Each end of a 16 x 16 mm piezo stack needs a cap that passes on up to 2.4 kN without bending the ceramic. There are two per stage, so 400 a year, all alike.

Measure from the stack's end face, to which the cap is bonded. Opposite it is a hardened 120° cone, whose mouth is 9.5 mm wide and lies 8 mm away, with a 3 mm relief hole in its middle. The cap must centre itself there and be free to tilt a little.

At the upper end the cone is turned for setting, and the stack must not turn with it. A fixed slot, 16.2 mm wide, starts 4.5 mm from the stack's end and can hold the cap. The fitter has to bond the cap centrally on the stack without a special fixture.

The back of the cap is a 16 mm square, the same as the stack, so an ordinary vee block lines the two up during bonding. The same flats key the upper cap: the square part is 7 mm thick and reaches 2.5 mm into the slot, with 0.1 mm of play on each side.

The front is a dome of 8 mm radius that stands 2.5 mm high. In the 120° cone it touches on a ring 8 mm across, inside the 9.5 mm mouth. The square shoulder stays 1 mm short of the cone's face, so the cap can tilt.

The ring contact needs a hard surface, hence 440C. Square bar gives the flats without milling; the dome is turned soft, then the cap is hardened and ground on dome and back.

CAD program (OpenSCAD, mm):

```openscad
// End cap. As wide as the stack, so that a vee block centres the two while they are bonded.

$fn = 96;

CAP_T = 7;
CAP_H = 9.5;
DOME_R = 8;
STACK_W = 16;
eps = 0.01;

module dome() {
    rotate_extrude()
        intersection() {
            translate([0, CAP_H - DOME_R]) circle(r = DOME_R);
            translate([0, CAP_T - eps]) square(DOME_R);
        }
}

module cap() {
    union() {
        dome();
        translate([-STACK_W / 2, -STACK_W / 2, 0])
            cube([STACK_W, STACK_W, CAP_T]);
    }
}

cap();
```
